This box holds a toy animal's cells and carries its circuit board. Datum: the middle cell's centre; u along the cells, v across, z toward the cover.

- Three AA cells, up to 14.5 × 50.5 mm, side by side at 14.7 mm, lifted out by hand. They are in series: the outer two have their positive ends toward +u, the middle one toward −u.
- At each end, contacts of 0.2 mm strip, one 13 and one 27.7 mm wide, centred at v = 14.7 and −7.35 at the +u end, and at v = −14.7 and 7.35 at the other. Their backs lie at u = ±28.5, and each cell pushes with up to 6 N.
- Leads pass down at (27.1, 14.7) and (−27.1, −14.7).
- The torso has pockets 7.2 × 1.8 mm at u = ±16, z = −8.1, with floors at v = ±26.7.
- The cover seats at u = 40, z = 7. Its M2.5 screw carries a 4.5 mm clip beneath, and is used at every change of cells.
- Board below, 1.6 mm thick: 2.2 × 6.5 mm screws at (−20.5, 7.35) and (7.5, −7.35). It needs backing at (−3.5, 15.5) and (−9.5, −15.5), where plugs are pushed in.
- 300,000 a year.

Everything here faces either up to the cells or down to the board, so the box is one ABS moulding that opens straight, parted at its floor.

The tray is 58.6 × 44.4 mm inside, with 1.6 mm walls. They end 2 mm above the cells' axes, which leaves the top 5 mm of each cell free for fingers. Low ribs keep each cell within about 1 mm of its place; neighbours can still touch, which their insulating jackets allow.

At each cell the contact is pressed between a rib behind it and two in front, with 0.17 mm left for its 0.2 mm. Ribs at its ends give its barbs something to bite.

Four tabs at floor level fill the torso's pockets. The cover's screw would soon wear out a plastic thread, so its post takes a pressed brass insert, 3.5 × 4 mm, below a recess for the clip. A web ties the post to the tray.

The board hangs on two posts 3.3 mm high. They stand under the gaps between cells, and their screws end level with the tray's floor. Two thinner posts back the board at its plugs.

A toy's battery compartment must have polarity marks: a cell put in backward can be charged by the other two, and leak. So a + and a − for each cell, 5 mm across and 0.3 mm deep, are sunk into the floor at u = ±20, with the + at u = 20 for the outer cells and at u = −20 for the middle one. Raised marks would lift the cells, as the thickest has only 0.05 mm beneath it.

The model, in FreeCAD:

```python
"""Battery box."""

import math
import FreeCAD as App
import Part
from FreeCAD import Vector

DRAFT = 0.6
SMALL_SCREW = (2.2, 6.5, 4.2, 1.8)
PILOT = 0.8
BAY_SIZE = (58.6, 44.4)
BAY_FLOOR = -7.3
BAY_RIM = 2
BAY_WALL = 1.6
CELL_PITCH = 14.7
DOOR_SCREW_AT = 40
DOOR_SEAT = 7
BAY_TABS, BAY_TAB = (-16, 16), (7, 26.6)
DOOR_SCREW = (2.5, 8, 5, 2.1)
INSERT_D = 3.5
INSERT_L = 4
CLIP_D = 4.5
CLIP_RECESS = 1
INSERT_Z = DOOR_SEAT - CLIP_RECESS
CONTACT_T = 0.2
CONTACT_W = 13
CONTACT_AT = 28.5
LEAD_HOLE = 27.1
MARK_AT, MARK_L, MARK_W, MARK_DEPTH = 20, 5, 1, 0.3  # polarity marks
MAIN_BOARD = -6.5
MAIN_BOARD_HOLES = [(-14, -7.35), (14, 7.35)]
BOARD_STAND = 3.3
MAIN_BOARD_RESTS = [(3, -15.5), (-3, 15.5)]  # posts that back the rows of sockets


def oblong(length, width, at, h):
    """A closed rectangle around a place, at height h."""
    x, y = at
    a, b = length / 2, width / 2
    return Part.makePolygon([Vector(x + i * a, y + j * b, h) for i, j in ((-1, -1), (1, -1), (1, 1), (-1, 1), (-1, -1))])


def slab(length, width, at, h0, h1, draft=0):
    """An oblong at h0, drawn up to h1. It widens on the way by the draft, or narrows if that is negative."""
    if not draft:
        return Part.makeBox(length, width, h1 - h0, Vector(at[0] - length / 2, at[1] - width / 2, h0))
    by = math.tan(math.radians(draft)) * (h1 - h0)
    return Part.makeLoft([oblong(length, width, at, h0), oblong(length + 2 * by, width + 2 * by, at, h1)], True, True)


def post(at, d, h0, h1, draft=0):
    """A round slab."""
    base, way, h = Vector(*at, h0), Vector(0, 0, math.copysign(1, h1 - h0)), abs(h1 - h0)
    if not draft:
        return Part.makeCylinder(d / 2, h, base, way)
    return Part.makeCone(d / 2, d / 2 + math.tan(math.radians(draft)) * h, h, base, way)


BAY_BOTTOM = BAY_FLOOR - BAY_WALL

(length, width), posts = BAY_SIZE, [(MAIN_BOARD + x, -y) for x, y in MAIN_BOARD_HOLES]

box = slab(length + 2 * BAY_WALL, width + 2 * BAY_WALL, (0, 0), BAY_BOTTOM, BAY_RIM, -DRAFT)
box = box.fuse([slab(BAY_TAB[0], 2 * BAY_TAB[1], (u, 0), BAY_BOTTOM, BAY_FLOOR) for u in BAY_TABS]).removeSplitter()
box = box.fuse(slab(DOOR_SCREW_AT - length / 2, 2.4, ((DOOR_SCREW_AT + length / 2) / 2, 0), BAY_BOTTOM, BAY_RIM, -DRAFT)).removeSplitter()
box = box.fuse(post((DOOR_SCREW_AT, 0), 2 * INSERT_D + 0.4, BAY_BOTTOM, DOOR_SEAT, -DRAFT)).removeSplitter()
box = box.cut(slab(length, width, (0, 0), BAY_FLOOR, BAY_RIM, DRAFT)).removeSplitter()

ribs, holes = [], []
for way in (1, -1):
    ribs.append(slab(40, 1.2, (0, way * CELL_PITCH / 2), BAY_FLOOR, BAY_FLOOR + 3))  # between the cells
    for k in (-1, 0, 1):  # each contact is pressed in between a rib behind it and two before it
        ribs.append(slab(1.4, 4, (way * (CONTACT_AT + 0.7), k * CELL_PITCH), BAY_FLOOR, BAY_FLOOR + 3))
        ribs += [slab(1.2, 1.6, (way * (CONTACT_AT - CONTACT_T - 0.57), k * CELL_PITCH + y), BAY_FLOOR, BAY_FLOOR + 3) for y in (-5, 5)]
    ribs += [slab(3, CELL_PITCH - CONTACT_W + 0.04, (way * CONTACT_AT, way * k * CELL_PITCH), BAY_FLOOR, BAY_FLOOR + 3) for k in (-1.5, 0.5, 1.5)]
    holes.append(post((way * LEAD_HOLE, way * CELL_PITCH), 2.2, BAY_BOTTOM, BAY_FLOOR + 1))  # lead holes
box = box.fuse(ribs).removeSplitter()
box = box.cut(holes).removeSplitter()

for v, plus in ((-CELL_PITCH, 1), (0, -1), (CELL_PITCH, 1)):  # a + is sunk under each cell's positive end, and a - under the other
    bars = [(plus, MARK_L, MARK_W), (plus, MARK_W, MARK_L), (-plus, MARK_L, MARK_W)]
    box = box.cut([slab(along, across, (way * MARK_AT, v), BAY_FLOOR - MARK_DEPTH, BAY_FLOOR + 1) for way, along, across in bars]).removeSplitter()

stands = [post(at, 4.8, BAY_BOTTOM, BAY_BOTTOM - BOARD_STAND, -DRAFT) for at in posts]
stands += [post((MAIN_BOARD + x, -y), 2.6, BAY_BOTTOM, BAY_BOTTOM - BOARD_STAND, -1.2) for x, y in MAIN_BOARD_RESTS]
box = box.fuse(stands).removeSplitter()
box = box.cut([post(at, PILOT * SMALL_SCREW[0], BAY_BOTTOM - BOARD_STAND, BAY_FLOOR + 3, -DRAFT) for at in posts]).removeSplitter()

for d, top, bottom, draft in ((CLIP_D + 0.5, DOOR_SEAT, INSERT_Z, 0), (INSERT_D - 0.04, INSERT_Z, INSERT_Z - INSERT_L, 0), (DOOR_SCREW[0] + 0.5, INSERT_Z, BAY_BOTTOM, -DRAFT)):
    box = box.cut(post((DOOR_SCREW_AT, 0), d, top, bottom, draft)).removeSplitter()  # for the clip, the insert and the screw's tip

result = box
Part.show(result)
```
